On our lift, a steel saddle plate rides up and down a column on four guide blocks. Seen from the side, blocks and rails are open to weld spatter. Close that gap, left and right.

Datum: the saddle's front face and lower edge. The saddle is 39 mm thick and 1,295 mm high, with flat side edges. Blocks and rails lie between 66 and 136 mm behind the front face. At 131 mm comes the shoulder of a fixed rail pad, 55 mm in from the saddle's side edge, which your part must not touch as it travels.

On the left, four oil lines of 4 mm enter side by side, 81 mm behind the front face and between 606 and 630 mm above the lower edge. The cover carries no load, but must come off for work on the blocks. 120 a year, both sides together.

Nothing loads this cover, so it is a flat strip of 2 mm DC01, laser-cut and painted. A fold would add nothing, because the saddle's straight edge holds it along its whole height of 1,295 mm.

It is 140 mm wide. That overlaps the saddle's 39 mm edge and hides the guides, which reach back to 136 mm: at 120 mm, up to 16 mm would stay open to spatter. The cover passes the fixed pad's shoulder with 55 mm between them sideways. Four M6 screws, 400 mm apart and 20 mm behind the front face, sit in the middle of the saddle's edge. They come out from the side.

One 36 mm hole, 81 mm back and 618 mm up, passes all four oil lines. Only the left side needs it. With the hole in every cover one part would serve both sides, but the price would be an open hole on the right, which lets in the very spatter that the cover should stop. So the right-hand covers are cut without it, and the two sides are two parts, 60 a year of each.

On the left, a closed hole would trap the oil lines: the cover couldn't come off until all four were undone. So a 6 mm slot runs from the hole to the front edge, through which the lines slip out one at a time. A slot to the rear edge wouldn't do: the lines come from the front, outside the cover, and would still hold it against the saddle.

The saddle's edge closes the first 39 mm of the slot. The other 24 mm and the hole stay open round the lines, though, and let spatter in here too. So a patch of spatter-proof fabric, 70 mm wide and 60 mm high, is glued inside over both. It starts 40 mm behind the front edge, clear of the saddle, and is slit upright through the lines and from there forward along the slot, so that they still slip out.

The program below builds both covers, and its result is the left-hand one. The patch isn't drawn.

The part in CadQuery (millimetres):

```python
"""Saddle covers, right and left."""

import cadquery as cq

CLEAR = {3: 3.4, 4: 4.5, 5: 5.5, 6: 6.6, 8: 9, 10: 11, 12: 13.5, 16: 17.5, 20: 22}  # ISO 273


def grid(xs, ys):
    return [(x, y) for x in xs for y in ys]


def row(first, pitch, count):
    return [first + k * pitch for k in range(count)]


GUARD_T = 2
SADDLE_Z = 2575
SADDLE_TOP = 3870
SADDLE_COVER_W, SADDLE_COVER_SCREWS, SADDLE_COVER_PORT = 140, grid((20,), row(50, 400, 4)), (81, 618)
PORT_D, PORT_SLOT = 36, 6

right_cover = (
    cq.Workplane("XY")
    .box(SADDLE_COVER_W, SADDLE_TOP - SADDLE_Z, GUARD_T, centered=False)
    .edges("|Z")
    .fillet(4)
    .faces(">Z")
    .workplane(origin=(0, 0, 0))
    .pushPoints(SADDLE_COVER_SCREWS)
    .hole(CLEAR[6])
)

# a slit fabric patch is glued inside, over its hole and slot
back, height = SADDLE_COVER_PORT
slot = (
    cq.Workplane("XY")
    .box(back + 1, PORT_SLOT, GUARD_T, centered=(False, True, False))
    .translate((-1, height, 0))
)
left_cover = (
    right_cover.faces(">Z")
    .workplane(origin=(0, 0, 0))
    .pushPoints([SADDLE_COVER_PORT])
    .hole(PORT_D)  # for the oil lines
    .cut(slot)  # the lines slip out at the front edge
)

result = left_cover
```
